The body shell of a cleaning robot is bonded from separate ABS panels. At the front right corner the flat side panel meets the rounded front panel in a 0.15 mm gap, which is filled and painted over. This part backs the upper half of that seam from inside.

- Both panels are 3.6 mm thick. The seam leans back 8.7°, and the side panel leans inward 3.9°.
- The front panel curves away from the seam with an outside radius of about 86 mm.
- A similar strip ends 556 mm above the floor, and a solid block begins at 780 mm.
- Lifting the shell by one corner can put 50 N on this part in any direction.
- The seam must not open, or the paint will crack.
- One for each robot, 200 robots a year.

The filler and paint last only if the two panels cannot move against each other. The strip is glued to both of them, and its outer face copies their inside: flat behind the side panel, curved behind the front one. Printing gives that face its lean and curve without a tool, and solid ABS bonds with the ABS panels.

It laps 17 mm onto the side panel and 14 mm round the corner, with 0.08 mm for glue. At about 5 mm it is thicker than the panels that it joins, so the joint is stiffer than the wall beside it.

It fills the height between its neighbours with about 1 mm free at each end, which makes it 224 mm long along the seam. The smaller glued face is 14 × 224 = 3,136 mm², so 50 N gives 0.016 MPa.

The part in CadQuery (millimetres):

```python
"""Front right upper splice.

The result lies in the seam's own frame: x runs to the robot's left from its middle, y up along the leaning seam from the shell's foot, 313 above the floor, and z forward, square to the seam.
"""

import math
import cadquery as cq

SHELL_Z, SHELL_HALF, SHELL_WALL = 313, 313, 3.6
SHELL_FRONT, SHELL_REAR, SHELL_CROWN = -276, 371, 17
SIDE_LEAN, SIDE_TOE, FRONT_LEAN, REAR_LEAN = 3.9, 1.9, 8.7, 0.6
FRONT_BULGE, FRONT_R, REAR_R = 6, 86, (56, 28)


def tan(degrees):
    return math.tan(math.radians(degrees))


def sin(degrees):
    return math.sin(math.radians(degrees))


def cos(degrees):
    return math.cos(math.radians(degrees))


def corner(a, tip, b, full=0.5523):
    """A quarter round from a to b inside the corner at tip."""
    return cq.Edge.makeBezier([a, a + (tip - a) * full, b + (tip - b) * full, b])


def body_plan(halves, front, rear, crown, front_r, rear_r, z):
    """A level outline of the shell with a crowned rear; corner radii are (across, along)."""
    at = lambda x, y: cq.Vector(x, y, z)
    a, b = at(halves[0], front + front_r[1]), at(halves[1], rear - crown - rear_r[1])
    start, foot = at(a.x - front_r[0], front), at(b.x - rear_r[0], rear - crown)
    way = b - a
    fall = 2 * crown / foot.x
    tip = b + way * ((foot.y - b.y - rear_r[0] * fall) / (way.y + way.x * fall))
    left = [corner(start, at(a.x - 2, front), a), cq.Edge.makeLine(a, b), corner(b, tip, foot)]
    return cq.Wire.assembleEdges([
        cq.Edge.makeLine(at(-start.x, front), start),
        *left,
        cq.Edge.makeBezier([foot, at(0, rear + crown), at(-foot.x, foot.y)]),
        *(e.mirror("YZ") for e in reversed(left)),
    ])


FRONT_SEAM_Y, REAR_SEAM_Y = SHELL_FRONT + FRONT_R, SHELL_REAR - SHELL_CROWN - REAR_R[1]


def flank_x(y, z):
    return SHELL_HALF - (y - FRONT_SEAM_Y) * tan(SIDE_TOE) - (z - SHELL_Z) * tan(SIDE_LEAN)


def front_y(z):
    rise = z - SHELL_Z
    return SHELL_FRONT + rise * tan(FRONT_LEAN) - FRONT_BULGE * (1 - (rise / 240 - 1) ** 2)


def seam_ys(z):
    return FRONT_SEAM_Y + (z - SHELL_Z) * tan(FRONT_LEAN), REAR_SEAM_Y - (z - SHELL_Z) * tan(REAR_LEAN)


def shell_body(wall=0.0):
    def row(z):
        seams = seam_ys(z)
        front, rear = front_y(z) + wall / cos(FRONT_LEAN), SHELL_REAR - (z - SHELL_Z) * tan(REAR_LEAN) - wall
        return body_plan([flank_x(y, z) - wall for y in seams], front, rear, SHELL_CROWN, (FRONT_R - wall, seams[0] - front), (REAR_R[0] - wall, REAR_R[1] - wall), z)

    return cq.Solid.makeLoft([row(SHELL_Z + rise) for rise in (-40, 265, 570)])


FRONT_SEAM = cq.Plane((0, FRONT_SEAM_Y, SHELL_Z), (1, 0, 0), (0, -cos(FRONT_LEAN), sin(FRONT_LEAN)))
T30 = 3.04
HOOP_TOP = 776.8
WAIST_TOP = 320
TOP_PLATE_TOP = HOOP_TOP + T30
BLOCK_H, GLUE = 14, 0.08
SPLICE_T, SPLICE_LAP, SPLICE_FOOT = 5, (17, 14), WAIST_TOP + BLOCK_H + 1  # the laps are on the side shell and on the end shell

flat, curved = SPLICE_LAP
long = (TOP_PLATE_TOP - SPLICE_FOOT) / 2

lap = cq.Workplane(FRONT_SEAM).workplane(offset=-flat).rect(1000, 2000).extrude(flat + curved)
blank = (
    cq.Workplane("XY", origin=(-SHELL_HALF, 0, SPLICE_FOOT + long))
    .box(200, 1000, long - 1, centered=(True, True, False))
    .intersect(lap)
    .intersect(shell_body(SHELL_WALL + GLUE))
    .cut(shell_body(SHELL_WALL + SPLICE_T))
)

result = cq.Workplane(obj=blank.val().moved(cq.Location(FRONT_SEAM).inverse))
```
